A glass encoder disc, 34 mm across, 1 mm thick and with a 10 mm bore, has to ride true on the 8 mm end of a motor shaft at 3,000 rpm. From the motor's rear face (z = 0) the disc's underside belongs at z = 8 and its top only 0.3 mm below a fixed glass reticle, and that gap is set at assembly by sliding; the shaft ends at z = 9 and has a flat 3.5 mm from its axis from z = 3 on, which gives the disc its angle. Fixed parts lie up to z = 2.5 below and from 9.9 mm radius beside the hub, and 2,000 hubs are made a year.

With 0.3 mm to the reticle, the disc's wobble matters most. Bore and disc seat are therefore turned in one chucking, from 6061 bar, and the hub is then parted off and faced.

The body is 16 mm across, from z = 3 to 8. Its top face gives the glass a 3 mm wide ring to be glued on, and a 9.98 mm spigot centres the disc's bore. The 8 mm bore has only 0.01 mm of play on the shaft, so the hub slides to set the gap and still sits straight.

An M3 set screw at z = 5.5 locks it. It bears on the shaft's flat, which fixes the angle, and the disc is glued on with its index over that screw. The wall is 4 mm thick, so a screw 4 mm long ends 0.5 mm inside the rim and nothing sticks out as it turns.

The part in CadQuery (millimetres):

```python
"""Encoder hub."""

import cadquery as cq

SLIP = 0.02
EDGE = 0.3
SHAFT_END_D = 8
POST_H = 12
SENSOR = (6, 8, 2)
RETICLE_T = 0.7
OPTICAL_GAP = 0.3  # between reticle and disc, more than the rotor's end play: the hub slides on the shaft, and is locked against a shim
CODE_BORE = 10
CODE_T = 1
CODE_Z = POST_H - SENSOR[2] - RETICLE_T - OPTICAL_GAP - CODE_T
HUB_OD, HUB_FOOT_Z, HUB_TOP_Z, HUB_SCREW_Z, HUB_SCREW = 16, 3, 9.5, 5.5, (3, 4)  # the disc is glued on with its index over the set screw

hub = (
    cq.Workplane("XY", origin=(0, 0, HUB_FOOT_Z))
    .circle(HUB_OD / 2)
    .extrude(CODE_Z - HUB_FOOT_Z)
    .faces(">Z")
    .workplane()
    .circle((CODE_BORE - SLIP) / 2)
    .extrude(HUB_TOP_Z - CODE_Z)
    .faces(">Z")
    .workplane()
    .hole(SHAFT_END_D)
)
hub = hub.faces("<Z").edges().chamfer(EDGE)
hub = hub.faces(">Z").edges(cq.selectors.RadiusNthSelector(-1)).chamfer(EDGE)

screw_hole = (
    cq.Workplane("YZ", origin=(0, 0, HUB_SCREW_Z))
    .circle(HUB_SCREW[0] / 2)
    .extrude(HUB_OD)
)

result = hub.cut(screw_hole)
```
